Four of these join a cover to a cable channel, 80,000 a year; each must snap on two bars in line, let go again by hand, and turn through 107.5°, staying put when left open. Origin on the bars' axis, y outward, z toward the cover: the bars are 8.6 mm round with flats at y = ±3.8 mm, their ends 5.95 mm apart at the clip's middle. A rib 0.9 mm high on top has its square face at y = 0, toward the channel. Their shafts blend in from 11.5 mm either side. The cover is 1.64 mm thick with its coat, its underside at z = 6.5 mm and its edge at y = 8 mm, with a notch 22.5 mm wide and 12 mm deep, and a hole 14 mm wide from y = -14 to -10.5 mm. Nothing may pass y = 10 mm when shut. One clip should release at 5 to 20 N, but hold 160 N at full opening. It stays shut for years at up to 50 °C; plastics must be V-0.

Release at 5 to 20 N and a hold of 160 N cannot come from one spring, so the jaw has a soft side and a stiff one. The soft side is a leaf 1.8 mm thick that hooks under the bars and ends in a 55° lead-in and a thumb lip. Shut, it presses on the flat with only 0.08 mm of preload, which limits creep; turned, the bar's round bends it 0.5 mm more, and friction holds the cover. The stiff side is a guide whose shoulder hooks behind the ribs at full opening.

A pad and a shelf grip the cover in a slot that closes from 1.8 to 1.5 mm, and a barb 0.6 mm deep drops into the hole. A pointed key, 4.8 mm wide, sits between the bar ends and stops sideways sliding. The width of 22 mm stays clear of the shafts' blends.

All this is nearly one profile, so I mould it in V-0 PC-ABS, parted across the middle and opened along the hinge axis, with 0.5° of draft each way.

CAD program (FreeCAD, mm):

```python
"""Hinge clip. The origin lies on the crossbars' axis, and the thumb lip points toward +y."""

from math import acos, asin, atan2, cos, degrees, hypot, radians, sin, tan
import FreeCAD as App
import Part
from FreeCAD import Vector

SHEET = 1.5
CHANNEL_W = 68
ROW_Y = CHANNEL_W / 2  # from the middle of the channel and cover to the crossbars' axis
STRADDLE = SHEET + 0.3  # a slot that takes the sheet; its mouth closes in to the bare thickness, and so pinches the coat
EDGE_PLAY = 0.5  # in all, between two punched edges and what is moulded to span them: coat 0.14, die 0.2, mould 0.1
MODULE_T = 7.6
BAR_Z = 104
BAR_D = 8.6
RIB_H = 0.9
RIB_W = 1.2
COVER_W = 84
COVER_Z = 110.5
NOTCH_D = 12  # takes a clip's web and spring
LOCK_Y = 23.5
EDGE_Y, EDGE_Z = COVER_W / 2 - ROW_Y, COVER_Z - BAR_Z
OPEN = round(degrees(atan2(EDGE_Z, EDGE_Y) + acos(MODULE_T / 2 / hypot(EDGE_Y, EDGE_Z))), 1)  # the cover's edge meets the shafts
CLIP_W, CLIP_PROUD, CLIP_R, CLIP_DRAFT = 22, 0.3, 0.5, 0.5
PAD_L, PAD_T, BACK_Z = 23, 2.8, 4
LEAF_T, LEAF_R, HOOK_Z, HOOK_L, HOOK_ANGLE = 1.8, 2.2, -2.1, 2.6, 28
RAMP_L, RAMP_ANGLE, LIP_L, LIP_ANGLE = 5.2, 55, 3.8, 10  # the lip leads a crossbar in, and its tip curls out for the thumb
PINCH = 0.08  # on a crossbar's flats, shut; from 28 degrees on, its round bends the leaf 0.5 more and holds the cover open
SHELF_T, WEB_Y, WEB_SLOPE = 2.5, 2.5, 2  # shelf under the cover; the web above it ends in the crossbars' seat
GUIDE_Y, GUIDE_Z, GUIDE_LEAD, GUIDE_LAND = 7.5, -6.5, 3.5, 1.3  # stiff inner side of the jaw
RIB_PLAY, SHOULDER_R = 0.2, 0.25  # room in which the crossbars' ribs swing, up to the guide's shoulder
BARB_W, BARB_L, BARB_GRIP, BARB_LAND = 11.2, 3, 0.6, 0.6
KEY_W, KEY_T, KEY_Z, KEY_LEAD, KEY_TIP = 4.8, 2, -8.5, 5, 1  # finds the gap between two crossbars before the jaw meets them
BACK_Y, JAW_Y = EDGE_Y + CLIP_PROUD, MODULE_T / 2 - PINCH


def mirrored(half):
    return half + [(-x, z) for x, z in reversed(half)]


def polar(radius, angle):
    return Vector(0, radius * cos(radians(angle)), radius * sin(radians(angle)))


def line(start, end):
    return Part.LineSegment(start, end).toShape()


def arc(radius, start, end, centre=Vector(0, 0, 0)):
    """Arc between two angles, about the crossbars' axis unless a centre is given."""
    return Part.Arc(*[centre + polar(radius, angle) for angle in (start, (start + end) / 2, end)]).toShape()


def rounded(groups):
    """Edges of an open polyline, whose points are grouped by the radius of their corners."""
    corners = [(point, radius) for radius, points in groups for point in points]
    edges, start = [], corners[0][0]
    for (before, _), (corner, radius), (after, _) in zip(corners, corners[1:], corners[2:]):
        if radius == 0:
            edges.append(line(start, corner))
            start = corner
            continue
        back, ahead = (before - corner).normalize(), (after - corner).normalize()
        angle = back.getAngle(ahead) / 2
        first = corner + back * (radius / tan(angle))
        last = corner + ahead * (radius / tan(angle))
        middle = corner + (back + ahead).normalize() * (radius / sin(angle) - radius)
        edges += [line(start, first), Part.Arc(first, middle, last).toShape()]
        start = last
    return edges + [line(start, corners[-1][0])]


front, slot_end = BACK_Y - PAD_L, EDGE_Y - NOTCH_D + CLIP_R
pad, under, flat = EDGE_Z + SHEET, EDGE_Z - SHELF_T, MODULE_T / 2
swing, shoulder = BAR_D / 2 + RIB_H + RIB_PLAY, 90 + OPEN + 1
bar, rib = BAR_D / 2, RIB_W + RIB_PLAY
heel = 180 + degrees(acos(flat / bar))
seat_start, seat_end = degrees(acos(rib / bar)), degrees(acos(WEB_Y / bar))

# the leaf's jaw side, and its outer side one thickness away
leaf = [Vector(0, JAW_Y, BACK_Z), Vector(0, JAW_Y, HOOK_Z)]
for length, angle in ((HOOK_L, 90 + HOOK_ANGLE), (RAMP_L, RAMP_ANGLE), (LIP_L, LIP_ANGLE)):
    leaf.append(leaf[-1] + polar(length, -angle))
angles = (90, 90 + HOOK_ANGLE, RAMP_ANGLE, LIP_ANGLE)
outer = [
    point + polar(LEAF_T / cos(radians((a - b) / 2)), 90 - (a + b) / 2)
    for point, a, b in zip(leaf[1:4], angles[:3], angles[1:])
]
outer.append(leaf[-1] + polar(LEAF_T, 90 - LIP_ANGLE))

# pad, web and shelf round the cover's edge, with the guide below them
body = [
    (CLIP_R, [
        Vector(0, BACK_Y, BACK_Z), Vector(0, BACK_Y, pad + PAD_T), Vector(0, front, pad + PAD_T),
        Vector(0, front, pad), Vector(0, slot_end, pad), Vector(0, slot_end, pad - STRADDLE),
        Vector(0, front, EDGE_Z), Vector(0, front, under), Vector(0, -GUIDE_Y, under),
        Vector(0, -GUIDE_Y, GUIDE_Z), Vector(0, GUIDE_LAND - GUIDE_Y, GUIDE_Z),
    ]),
    (0, [Vector(0, -flat, GUIDE_Z + GUIDE_LEAD), polar(bar, heel)]),
]

# room for the ribs, which ends in the guide's shoulder, and the seat of the crossbars
nose_angle = shoulder + degrees(asin(SHOULDER_R / (bar + SHOULDER_R)))
root_angle = shoulder - degrees(asin(SHOULDER_R / (swing - SHOULDER_R)))
rib_angle = degrees(acos((rib - SHOULDER_R) / (swing - SHOULDER_R)))
nose = polar(bar + SHOULDER_R, nose_angle)  # centres of the three fillets
root = polar(swing - SHOULDER_R, root_angle)
rib_corner = polar(swing - SHOULDER_R, rib_angle)
room = [
    arc(bar, heel, nose_angle),
    arc(SHOULDER_R, nose_angle - 180, shoulder - 90, nose),
    line(nose + polar(SHOULDER_R, shoulder - 90), root + polar(SHOULDER_R, shoulder + 90)),
    arc(SHOULDER_R, shoulder + 90, root_angle, root),
    arc(swing, root_angle, rib_angle),
    arc(SHOULDER_R, rib_angle, 0, rib_corner),
    line(rib_corner + polar(SHOULDER_R, 0), polar(bar, seat_start)),
    arc(bar, seat_start, seat_end),
]

# the spring: the back steps in to the leaf, which hooks under the crossbars and ends in the lip
spring = [
    (0, [polar(bar, seat_end)]),
    (CLIP_R, [
        Vector(0, WEB_Y, pad - WEB_SLOPE), Vector(0, 0, pad), Vector(0, BACK_Y - LEAF_T, pad),
        Vector(0, BACK_Y - LEAF_T, BACK_Z + LEAF_T), Vector(0, JAW_Y, BACK_Z + LEAF_T),
    ]),
    (LEAF_R, leaf[1:4]),
    (CLIP_R, [leaf[-1], outer[-1]]),
    (LEAF_R - LEAF_T, [outer[2], outer[1]]),
    (LEAF_R + LEAF_T, outer[:1]),
    (CLIP_R, [Vector(0, JAW_Y + LEAF_T, BACK_Z)]),
]

# each half narrows from the middle to its side by the draft
middle = Part.Wire(rounded(spring + body) + room)
side = middle.makeOffset2D(-CLIP_W / 2 * tan(radians(CLIP_DRAFT)), join=2)  # sharp corners stay sharp
side = side.translated(Vector(CLIP_W / 2, 0, 0))
half = Part.makeLoft([middle, side], True, True)
other_half = half.mirror(Vector(0, 0, 0), Vector(1, 0, 0))

# barb under the pad
face, tip, root = LOCK_Y - EDGE_PLAY / 2 - ROW_Y, pad - BARB_GRIP, pad + PAD_T / 2
points = [(face, root), (face - BARB_L, root), (face - BARB_L, pad), (face - BARB_LAND, tip), (face, tip), (face, root)]
barb = Part.Face(Part.makePolygon([Vector(-BARB_W / 2, y, z) for y, z in points])).extrude(Vector(BARB_W, 0, 0))

# pointed key, which keeps the cover from sliding along the crossbars
points = mirrored([(KEY_TIP / 2, KEY_Z), (KEY_W / 2, KEY_Z + KEY_LEAD), (KEY_W / 2, EDGE_Z)])
key = Part.Face(Part.makePolygon([Vector(x, 0, z) for x, z in points + points[:1]])).extrude(Vector(0, -KEY_T, 0))

result = half.fuse(other_half).fuse(barb).fuse(key).removeSplitter()
Part.show(result)
```
